The tilt axis of an underwater camera head ends in a shaft that passes from an oil-filled housing into the sea. Positions run inward from the housing's outer face.

1. Outside, an arm with a 23 mm bore sits from −14 to −2 and carries up to 4 kg of sensors. A shoulder screw, 5 mm thick, crosses it at −8.
2. A 24 × 32 × 6 mm lip seal lies from 1.5 to 7.5.
3. Two ball bearings with 25 mm bore lie from 8.5 to 15.5 and from 24.5 to 31.5. A spacer ring on the shaft fills the 9 mm between their inner rings.
4. A gear's flexible cup is centred by its 11 mm bore and bolted on with six M3 on a 17 mm circle, at 33.5.
5. A 2 mm rod for the angle sensor is bonded on the axis and begins at 20.
6. Torque: 7.5 N m steady, 18 N m at peak, both ways.

20 a year.

Sea water reaches the stub and the seal, so the shaft is 316. The diameters step up from outside, 23, 24 and 25 mm, so that seal and bearings slide on from the arm's end. A 28 mm flange behind the last bearing stops them.

The lip needs a smooth, true surface. The 24 mm track is therefore ground, and the journal, turned first, runs in a collet while the flange end is cut.

Beyond the flange, an 11 mm pilot centres the gear's cup, and six M3 threads, 6 mm deep, clamp it. The rod's hole is blind and ends at 20, so no oil can leak along it.

The arm is held by the cross screw alone, without key or spline. At 18 N m each side of its 5 mm shoulder carries 18,000/23 = 783 N, or 40 MPa in shear. The hole is reamed, since play there would show as shake in the picture.

The model, in CadQuery:

```python
"""Output shaft."""

import cadquery as cq

SPLINE_Z = 52
FLEX_PCD = 17
FLEX_Z = SPLINE_Z - 18.5
TILT_BEARINGS = (8.5, 24.5)
HUB_T = 12
HUB_GAP = 2
OUTPUT_TRACK = (24, -0.5, 7.5)
HUB_BORE = 23
CROSS_D = 5
ROD_D = 2
ROD_Z = (20, 100)
PLAY = 0.05  # on diameter, spigots and slip fits
JOURNAL = 0.005
PITCH = {2.5: 0.45, 3: 0.5, 4: 0.7, 5: 0.8, 6: 1, 8: 1.25, 12: 1.75, 16: 2}


def turned(points):
    """Revolves the corners (diameter, z) about z."""
    return (
        cq.Workplane("XZ")
        .polyline([(d / 2, z) for d, z in points])
        .close()
        .revolve(360, (0, 0), (0, 1))
    )


def drilled(d, depth):
    return turned([(0, 1), (d, 1), (d, -depth), (0, -depth - 0.3 * d)])


def tapped(m, depth):
    """Blind threads; the core hole runs three pitches deeper."""
    core, end = m - PITCH[m], depth + 3 * PITCH[m]
    return turned([(0, 1), (m, 1), (m, -depth), (core, -depth), (core, -end), (0, -end - 0.3 * core)])


def shaft_profile(hub, last):
    """Stub, seal track, journal, a flange behind the last bearing, and the flexspline's pilot."""
    end, flex = -HUB_GAP - hub, FLEX_Z
    return [
        (0, end),
        (HUB_BORE - 1, end),
        (HUB_BORE - 0.03, end + 1),
        (HUB_BORE - 0.03, -HUB_GAP),
        OUTPUT_TRACK[:2],
        OUTPUT_TRACK[::2],
        (25 + JOURNAL, OUTPUT_TRACK[2] + 0.6),
        (25 + JOURNAL, last),
        (28, last),
        (28, flex - 0.5),
        (24, flex - 0.5),
        (24, flex),
        (10.97, flex),
        (10.97, flex + 2.2),
        (10.4, flex + 2.5),
        (0, flex + 2.5),
    ]


TILT_LAST = TILT_BEARINGS[1] + 7
OUTPUT_SHAFT = shaft_profile(HUB_T, TILT_LAST)

shaft = turned(OUTPUT_SHAFT)

thread = tapped(3, 6).val()
shaft = shaft.cut(
    cq.Workplane("XY", origin=(0, 0, FLEX_Z))
    .polarArray(FLEX_PCD / 2, 0, 360, 6)
    .eachpoint(lambda loc: thread.moved(loc), useLocalCoordinates=True)
)

top = OUTPUT_SHAFT[-1][1]
shaft = shaft.cut(drilled(ROD_D + PLAY, top - ROD_Z[0]).translate((0, 0, top)))

# the cross screw's ground shoulder carries the torque, in double shear; the weight rests on the stub
shaft = shaft.cut(
    cq.Workplane("YZ", origin=(0, 0, -HUB_GAP - HUB_T / 2))
    .circle(CROSS_D / 2)
    .extrude(HUB_BORE, both=True)
)

result = shaft
```
